A mobile robot is charged through a round socket that looks out of a window in its front skin. The skin is too soft to hold the socket, so it must be carried from the steel frame behind.

- Datum: the front face of a 40 mm square cross beam, and its centre line. The beam's corners are rounded to 4 mm.
- The socket's seat lies 87 mm in front of that face. Its axis is 4 mm above the centre line.
- Socket: body 23.6 mm in diameter, reaching 20 mm behind the seat; flange 56 x 32 mm; two M4 screws on a level line, 44 mm apart, put in from the front.
- A 7 mm lead and open terminals need access from behind.
- Room: 45 mm to either side of the axis.
- Loads: 100 N as the plug goes in, 50 N sideways when someone trips on the lead.
- 100 robots a year, one each.

The socket needs a stiff face 87 mm in front of a beam, with its back left open. A U of 3 mm S235 gives both: laser cut, bent twice and welded to the beam by the ends of its legs. It is open above and below, so the lead and terminals can be reached.

The U is 76 mm wide, inside the 90 mm allowed, which keeps the edges of the M4 holes 8 mm from the start of the bends. It is 34 mm high, just enough to back the 32 mm flange. As it sits 4 mm above the beam's centre line, the end of each leg runs 5 mm past the flat of the beam's face, and is welded along the other 29 mm. The socket's hole is 24 mm.

The sideways tug decides the legs. Each takes 25 N over 87 mm with both ends held, so 1.1 N m on a section of 34 x 3 mm gives 21 MPa, and 25 MPa on the 29 mm at the weld. The push of the plug bends the face before it runs down the legs. The hole leaves 5 mm of metal above it and 5 mm below. Taken as a beam on free ends 73 mm apart, the face bears 1.83 N m on 10 x 3 mm, which gives 122 MPa. S235 yields at 235 MPa, so it holds. The threads are tapped after welding.

The part in OpenSCAD (millimetres):

```openscad
// Charge bracket. Its legs are welded to the front cross beam, and it is open above and below for the lead; z points forward from its face.
//
// The origin is on the socket's axis at its seat, 87 in front of the beam's face and 4 above its centre line; x lies level.

$fn = 96;
eps = 0.01;

SIDES = [-1, 1];
TUBE = 40;
BEAM_X = 284;
CHARGE_D = 24;
CHARGE_SCREW = 22;
CHARGE_FACE = -391;
CHARGE_BRACKET_W = 76;
CHARGE_BRACKET_H = 34;
CHARGE_BRACKET_T = 3;

// A rectangle about the y axis with its two upper corners rounded.
module arch(w, bottom, top, r) {
    hull() {
        translate([-w / 2, bottom]) square([w, top - r - bottom]);
        for (s = SIDES) translate([s * (w / 2 - r), top - r]) circle(r);
    }
}

// The section of a bent sheet: t is its thickness, r is the inside radius.
module bent(w, leg, t, r) {
    difference() {
        arch(w, leg, 0, r + t);
        arch(w - 2 * t, leg - eps, -t, r);
    }
}

// Holes through the face of the bracket.
module drill(spots, d) {
    for (p = spots)
        translate([p[0], p[1], -CHARGE_BRACKET_T - eps])
            cylinder(d = d, h = CHARGE_BRACKET_T + 2 * eps);
}

CHARGE_SCREWS = [for (s = SIDES) [s * CHARGE_SCREW, 0]];

leg = CHARGE_FACE + BEAM_X + TUBE / 2;

difference() {
    rotate([90, 0, 0])
        linear_extrude(CHARGE_BRACKET_H, center = true)
            bent(CHARGE_BRACKET_W, leg, CHARGE_BRACKET_T, CHARGE_BRACKET_T);
    drill([[0, 0]], CHARGE_D);
    drill(CHARGE_SCREWS, 4);
}
```
